Between the skins of a survey drone's left wing, two halves meet on the chord plane, and this is the upper one: it backs a 0.25 mm skin and holds the wing's fittings in place. With x from the aircraft's centre line and y aft from the root datum, it lies between ribs at x = 66.5 and 794, under a surface up to 7.75% of the chord high, the chord falling from 357 to 169 mm; 13 and 9 mm tubes lie on the chord plane at y = 200 and 266 as far as a 3 mm rib at x = 260, a 3 mm rod runs under the skin at 18% of the chord, a 24 x 57 mm servo mount stands at (275, 216), and a 7 x 28 mm probe holder at (276, 134) sends two hoses aft. A 3.5 mm strip with screw posts at (70, 321), (83, 315) and (89, 333) lines the propeller's notch, whose front runs from y = 338 at the root to 353 at x = 217; outboard of it a 5 mm strip, with pads 15 mm deep for hinges at x = 281, 506 and 771, closes the rear edge. The wing's leads need an 8 mm way on the chord plane at y = 177, and a 5 mm thick nut plate for the winglet lies against the tip rib from y = 444 to 496, its middle 3 mm above the chord plane. The wing bends at 4 g, the half may weigh 120 g, and 60 are needed a year.

Solid, this half would hold 2.9 litres; in foam of 150 kg/m³ that is over 0.4 kg, far beyond the limit. So I rout rigid closed-cell foam from both sides and leave only what works.

A lining of 1.6 mm at the root and 1.3 mm at the tip backs nearly the whole skin and keeps it from buckling. It weighs about 40 g, and webs and edges perhaps as much again, to be weighed.

Four bands are hollowed from rib to rib, the front one with a break at the probe. Between them stand a 5 mm web under the rod at 18% of the chord and 3 mm webs at 41 and 66%, measured fore and aft; square to their swept faces they are about 4.5 and 2.8 mm thick. The webs meet those of the lower half and keep the skins apart when the wing bends.

Half-round grooves bed each tube where it crosses a web, and let the leads through; in the hollows the tubes run free, and the ribs at their ends hold them. A block 22 mm wide stays solid in the nose round the probe holder, and a slot through the first web lets the hoses pass. Corners have radii for the router's cutter.

The model, in FreeCAD:

```python
"""Left upper core."""

import math

import FreeCAD as App
import Part
from FreeCAD import Vector

UPPER, LOWER = 1, -1
ROOT_X, TIP_X = 63.5, 797
NOSE_ROOT, NOSE_TIP = -2, 391  # leading edge
REAR_ROOT, REAR_TIP = 355, 560  # rear edge of the fixed wing
NOTCH_X, NOTCH_ROOT_Y, NOTCH_Y, NOTCH_R = 217, 338, 353, 12  # propeller notch
SECTION_AT = (0, 0.6, 1.5, 3, 6, 12, 20, 31, 42, 55, 70, 85, 100)  # per cent of the fixed chord; the elevon's wedge gives the reflex
SECTION = {UPPER: (0, 1.15, 1.85, 2.7, 4, 5.7, 7, 7.75, 7.7, 6.9, 5.3, 3.4, 1.5), LOWER: (0, -0.75, -1.17, -1.65, -2.35, -3.2, -3.7, -3.9, -3.75, -3.35, -2.7, -1.95, -1.2)}
SKIN = 0.25
PRINT_PLAY, GLUE_PLAY = 0.5, 0.4  # across a loose seat in a printed piece; across a seat that glue fills
PLY = 3
JOINERS = [(200, 12, 13), (266, 8, 9)]  # y, joiner's diameter, sleeve's diameter; all sleeves are bonded on one jig
TUBE_PLAY = 0.1
SPAR_D, SPAR_AT, SPAR_SINK, SPAR_WEB = 3, 18, 1.6, 5  # a carbon rod under each skin at so many per cent of the chord, with a web of foam between the two
HINGE_SPAR_W, HINGE_PAD_W, HINGE_PAD_L = 5, 24, 15  # the strip that closes the rear edge, and its pads under the hinges
DUCT_Y, DUCT_D = 177, 8
LINING, FLOOR_R, WINDOW_R = (1.6, 1.3), 4, 5.5  # the cores are hollowed from inside, and back the whole skin with a lining that tapers from root to tip
WEB, WEB_AT, NOSE_BAND_AT, REAR_BAND = 3, (41, 66), 4, 20  # foam left between the hollows, which run from root to tip; per cent of the chord, and the band in mm
SERVO_RIB_X, SERVO_RIB_Y = 260, (148, 284)
EDGE_T = 3.5
FITTING_SCREWS = [(70, 321), (83, 315), (89, 333)]
WINGLET_SCREWS = [(448, 3), (492, 3)]
NUT_PLATE_T = 5
NUT_PLATE_W = 4
NUT_RELIEF_L, NUT_RELIEF_PLAY = 24, 1  # the nut plate crosses a web of the upper core in a pocket
PITOT_X = 276
PITOT_SLEEVE_W = 7
PITOT_SLEEVE_Y = (120, 148)
PITOT_BLOCK = 22
PITOT_SLOT_W = PITOT_SLEEVE_W + 0.2
HOSE_WAY_Y = (140, 178)
HOSE_WAY_H = 12.5
HINGE_X = (281, 506, 771)
HINGE_AFT, KNUCKLE_R = 1.65, 1.1  # the pins lie this far behind the wing, and one knuckle's radius under its top
POCKET_R = 1.6
SERVO_X = 275
SERVO_Y = 206
SERVO_L = 40.4
SERVO_AX = 10.1
SERVO_EARS = 54.5
SERVO_MID = SERVO_L / 2 - SERVO_AX
MOUNT_FOOT_Z = -5


def lead_y(x):
    return NOSE_ROOT + (NOSE_TIP - NOSE_ROOT) * (x - ROOT_X) / (TIP_X - ROOT_X)


def rear_y(x):
    return REAR_ROOT + (REAR_TIP - REAR_ROOT) * (x - ROOT_X) / (TIP_X - ROOT_X)


def chord(x):
    return rear_y(x) - lead_y(x)


def at_chord(x, percent):
    return x, lead_y(x) + chord(x) * percent / 100


def spline(points, ends, steps):
    """A cubic curve through points at the parameters steps, with the derivatives ends at its two ends."""
    last = len(points) - 1
    poles = [points[0], *points, points[-1]]
    poles[1] = points[0] + ends[0] * ((steps[1] - steps[0]) / 3)
    poles[-2] = points[-1] - ends[1] * ((steps[-1] - steps[-2]) / 3)
    for _ in range(80):  # the inner poles settle quickly
        for i in range(1, last):
            t0, t1, t2, t3, t4 = (steps[min(max(k, 0), last)] for k in range(i - 2, i + 3))
            before = (t3 - t2) ** 2 / ((t3 - t1) * (t3 - t0))
            after = (t2 - t1) ** 2 / ((t3 - t1) * (t4 - t1))
            poles[i + 1] = (points[i] - poles[i] * before - poles[i + 2] * after) * (1 / (1 - before - after))
    curve = Part.BSplineCurve()
    curve.buildFromPolesMultsKnots(poles, [4] + [1] * (last - 1) + [4], steps, False, 3)
    return curve


def profile(x, sink=0.0):
    """The upper line of the wing's section at x, from nose to rear edge, lowered by sink. Its parameter is the root of the part of the chord."""
    high = SECTION[UPPER]
    slope = (high[-1] - high[-2]) / (SECTION_AT[-1] - SECTION_AT[-2])
    unit, steps = chord(x) / 100, [math.sqrt(a / 100) for a in SECTION_AT]
    points = [Vector(x, lead_y(x) + a * unit, h * unit - sink) for a, h in zip(SECTION_AT, high)]
    ends = [Vector(0, 0, high[1] * unit / steps[1]), Vector(0, 1, slope) * (2 * chord(x) * steps[-1])]
    return spline(points, ends, steps)


def ruled_solid(root, tip, root_corners, tip_corners):
    """The solid between two section lines, each closed through its corners from the rear edge to the nose."""
    root_edge, tip_edge = root.toShape(), tip.toShape()
    root_path = [root.value(1), *root_corners, root.value(0)]
    tip_path = [tip.value(1), *tip_corners, tip.value(0)]
    faces = [Part.makeRuledSurface(root_edge, tip_edge)]
    for edge, path in ((root_edge, root_path), (tip_edge, tip_path)):
        faces.append(Part.Face(Part.Wire([edge, *Part.makePolygon(path).Edges])))
    for k in range(len(root_path) - 1):
        a, b, c, d = root_path[k], root_path[k + 1], tip_path[k + 1], tip_path[k]
        faces.append(Part.Face(Part.makePolygon([a, b, c, d, a])))
    skin = Part.makeCompound(faces)
    skin.sewShape()
    solid = Part.Solid(skin.Shells[0])
    if solid.Volume < 0:
        solid.reverse()
    return solid


def rounded_plan(corners, radii):
    """A face in plan with a radius for each corner; 0 leaves it sharp."""
    corners = [Vector(x, y, 0) for x, y in corners]
    turns = []
    for k, (corner, radius) in enumerate(zip(corners, radii)):
        if not radius:
            turns.append([corner])
            continue
        back = (corners[k - 1] - corner).normalize()
        ahead = (corners[(k + 1) % len(corners)] - corner).normalize()
        angle = back.getAngle(ahead) / 2
        reach = radius / math.tan(angle)
        middle = corner + (back + ahead).normalize() * (radius / math.sin(angle) - radius)
        turns.append([corner + back * reach, middle, corner + ahead * reach])
    edges = []
    for k, turn in enumerate(turns):
        edges.append(Part.LineSegment(turns[k - 1][-1], turn[0]).toShape())
        if len(turn) == 3:
            edges.append(Part.Arc(*turn).toShape())
    return Part.Face(Part.Wire(edges))


def rounded_rectangle(x, y, width, length, radius):
    """Centred on x, y."""
    w, h = width / 2, length / 2
    return rounded_plan([(x - w, y - h), (x + w, y - h), (x + w, y + h), (x - w, y + h)], [radius] * 4)


def prism(face, low, high):
    return face.translated(Vector(0, 0, low)).extrude(Vector(0, 0, high - low))


def notch_y(x):
    return NOTCH_ROOT_Y + (NOTCH_Y - NOTCH_ROOT_Y) * (x - ROOT_X) / (NOTCH_X - ROOT_X)


def notch(grown=0.0):
    """What the propeller notch takes from the left wing in plan."""
    corners = [(0, notch_y(0) - grown), (NOTCH_X + grown, notch_y(NOTCH_X + grown) - grown), (NOTCH_X + grown, 500), (0, 500)]
    return rounded_plan(corners, [0, NOTCH_R + grown, 0, 0])


def hinge_point(x):
    return Vector(x, rear_y(x) + HINGE_AFT, chord(x) * SECTION[UPPER][-1] / 100 + SKIN - KNUCKLE_R)


HINGE_WAY = (hinge_point(TIP_X) - hinge_point(ROOT_X)).normalize()
HINGE_SWEEP = math.degrees(math.atan2(HINGE_WAY.y, HINGE_WAY.x))


def spar_point(x):
    """On the axis of the upper rod."""
    _, y = at_chord(x, SPAR_AT)
    return Vector(x, y, profile(x).value(math.sqrt(SPAR_AT / 100)).z - SPAR_SINK)


SPAR_L = 815
SLEEVE_END = SERVO_RIB_X + PLY
CORE_X = (ROOT_X + PLY, TIP_X - PLY)
MOUNT_W = 2 * (SERVO_X - SLEEVE_END)
MOUNT_L = SERVO_EARS + 2.5
GROOVES = [(Vector(ROOT_X, DUCT_Y, 0), Vector(SLEEVE_END + 4, DUCT_Y, 0), DUCT_D), *[(Vector(ROOT_X - 2, y, 0), Vector(SLEEVE_END + 4, y, 0), sleeve + TUBE_PLAY) for y, _, sleeve in JOINERS]]

# the hinge spar lies along the rear edge of the underside, from the notch edge
HINGE_SPAR_ROOT, HINGE_SPAR_TIP = (Vector(x, rear_y(x), chord(x) * SECTION[LOWER][-1] / 100 + TUBE_PLAY) for x in (NOTCH_X + EDGE_T, TIP_X))
HINGE_SPAR_WAY = (HINGE_SPAR_TIP - HINGE_SPAR_ROOT).normalize()
LEAF_SEATS = [(hinge_point(x) - HINGE_SPAR_ROOT).dot(HINGE_SPAR_WAY) for x in HINGE_X]  # along the spar


def hinge_spar_plan(beyond=0.0):
    """Along x, ahead of y = 0, with a pad at each hinge; the last pad runs on to the tip rib. beyond carries ends and rear edge further."""
    skew, rise = math.tan(math.radians(HINGE_SWEEP)), HINGE_PAD_L - HINGE_SPAR_W
    inner, outer = 0.1 - beyond, (CORE_X[1] - NOTCH_X - EDGE_T) / HINGE_WAY.x - 0.1 + beyond
    pads = [(seat + k * (HINGE_PAD_W / 2 + flank), flank - HINGE_PAD_L) for seat in LEAF_SEATS for k, flank in ((-1, rise), (-1, 0), (1, 0), (1, rise))][:-2]
    ends = [(u + v * skew, v) for u, v in ((outer, -HINGE_PAD_L), (outer, beyond), (inner, beyond), (inner, -HINGE_SPAR_W))]
    return rounded_plan(pads + ends, [WINDOW_R] * len(pads) + [0] * len(ends))


def core_hollows():
    """Corners of a core's hollows, from the nose aft; they are open toward the root rib and the tip rib."""
    walls = [(NOSE_BAND_AT, 0), (SPAR_AT, SPAR_WEB), *[(percent, WEB) for percent in WEB_AT]]
    face = lambda percent, shift: lambda x: at_chord(x, percent)[1] + shift
    fronts, backs = [face(percent, wide / 2) for percent, wide in walls], [*[face(percent, -wide / 2) for percent, wide in walls[1:]], lambda x: rear_y(x) - REAR_BAND]
    for k, (front, back) in enumerate(zip(fronts, backs)):
        ends = [ROOT_X - 8, *[PITOT_X - PITOT_BLOCK / 2, PITOT_X + PITOT_BLOCK / 2] * (k == 0), TIP_X + 8]
        for x0, x1 in zip(ends[::2], ends[1::2]):
            yield (x0, front(x0)), (x1, front(x1)), (x1, back(x1)), (x0, back(x0))


def lining(x):
    return LINING[0] + (LINING[1] - LINING[0]) * (x - ROOT_X) / (TIP_X - ROOT_X)


def under_lining():
    """All that lies inside the lining of the upper skin, on through the chord plane."""
    ends = (ROOT_X - 20, TIP_X + 20)
    root, tip = (profile(x, lining(x)) for x in ends)
    root_corners, tip_corners = ([Vector(x, rear_y(x), -20), Vector(x, lead_y(x), -20)] for x in ends)
    return ruled_solid(root, tip, root_corners, tip_corners)


def core_hollow(corners, inside):
    hollow = prism(rounded_plan(corners, [WINDOW_R] * 4), -10, 40).common(inside).Solids[0]
    edges = [e for f in hollow.Faces if isinstance(f.Surface, Part.BSplineSurface) for e in f.Edges]
    return hollow.makeFillet(FLOOR_R, edges)


def core_cuts():
    """What is cut from a left core's outline for the notch edge, its posts and the hinge spar, whose faces lean a little."""
    post_x, post_y = FITTING_SCREWS[-1][0] + 7, FITTING_SCREWS[1][1] - 7
    spar = hinge_spar_plan(10).translated(Vector(0, -0.55, 0))
    spar = spar.rotated(Vector(0, 0, 0), Vector(0, 0, 1), HINGE_SWEEP)
    spar = spar.translated(Vector(HINGE_SPAR_ROOT.x, HINGE_SPAR_ROOT.y, 0))
    return [notch(EDGE_T), rounded_rectangle(post_x - 30, post_y + 30, 60, 60, WINDOW_R), spar]


def core_slot(y, width=PITOT_SLOT_W, x=PITOT_X):
    r = width / 2
    low, high = y[0] + r, y[1] - r
    return Part.Face(Part.Wire([
        Part.Arc(Vector(x - r, low, 0), Vector(x, y[0], 0), Vector(x + r, low, 0)).toShape(),
        Part.LineSegment(Vector(x + r, low, 0), Vector(x + r, high, 0)).toShape(),
        Part.Arc(Vector(x + r, high, 0), Vector(x, y[1], 0), Vector(x - r, high, 0)).toShape(),
        Part.LineSegment(Vector(x - r, high, 0), Vector(x - r, low, 0)).toShape(),
    ]))


def spar_groove():
    """Round under the rod, and open through the skin."""
    root, tip = spar_point(ROOT_X), spar_point(TIP_X)
    way = (tip - root).normalize()
    aft = Vector(0, 0, 1).cross(way).normalize()
    up = way.cross(aft)
    reach, r = SPAR_L / 2 + 5, (SPAR_D + TUBE_PLAY) / 2
    start = (root + tip) * 0.5 - way * reach
    front, back = start - aft * r, start + aft * r
    arc = Part.Arc(front, start - up * r, back).toShape()
    sides = Part.makePolygon([back, back + up * (2 * SPAR_D), front + up * (2 * SPAR_D), front])
    return Part.Face(Part.Wire([arc, *sides.Edges])).extrude(way * (2 * reach))


RIB_SLOT = ((SERVO_RIB_Y[0] - 2, SERVO_RIB_Y[1] + 2), PLY + 0.2, SERVO_RIB_X + PLY / 2)
PITOT_SLOT_Y = (PITOT_SLEEVE_Y[0] - 3, PITOT_SLEEVE_Y[1] + 3)
MOUNT_OPENING = (MOUNT_W + GLUE_PLAY, MOUNT_L + GLUE_PLAY, POCKET_R)
NUT_RELIEF = (2 * (NUT_PLATE_T + NUT_RELIEF_PLAY), NUT_RELIEF_L, POCKET_R)
NUT_RELIEF_AT, NUT_RELIEF_H = at_chord(CORE_X[1], WEB_AT[0]), WINGLET_SCREWS[0][1] + NUT_PLATE_W / 2 + NUT_RELIEF_PLAY


def half_wing():
    """The ruled solid between the chord plane and the wing's top."""
    root, tip = (profile(x) for x in CORE_X)
    root_foot, tip_foot = (Vector(x, rear_y(x), 0) for x in CORE_X)
    return ruled_solid(root, tip, [root_foot], [tip_foot])


def wing_core():
    """One half of the left core, of rigid closed-cell foam, 150 kg/m3."""
    core = half_wing()
    cuts = [prism(face, -40, 40) for face in core_cuts()]
    inside = under_lining()
    cuts += [core_hollow(corners, inside) for corners in core_hollows()]
    for start, end, d in GROOVES:
        cuts.append(Part.makeCylinder(d / 2, (end - start).Length, end, start - end))
    cuts.append(spar_groove())  # groove for the rod
    cuts.append(prism(core_slot(*RIB_SLOT), -40, 40))
    cuts.append(prism(core_slot(PITOT_SLOT_Y), -40, 40))
    # room for the servo and its mount
    foot = MOUNT_FOOT_Z - PRINT_PLAY
    cuts.append(prism(rounded_rectangle(SERVO_X, SERVO_Y + SERVO_MID, *MOUNT_OPENING), foot, foot + 40))
    # pocket for the nut plate, open toward the tip rib
    cuts.append(prism(rounded_rectangle(*NUT_RELIEF_AT, *NUT_RELIEF), -10, NUT_RELIEF_H))
    # way for the hoses through the spar's web
    cuts.append(prism(core_slot(HOSE_WAY_Y), -10, HOSE_WAY_H))
    for cut in cuts:
        core = core.cut(cut)
    return core.removeSplitter()


result = wing_core()
Part.show(result)
```
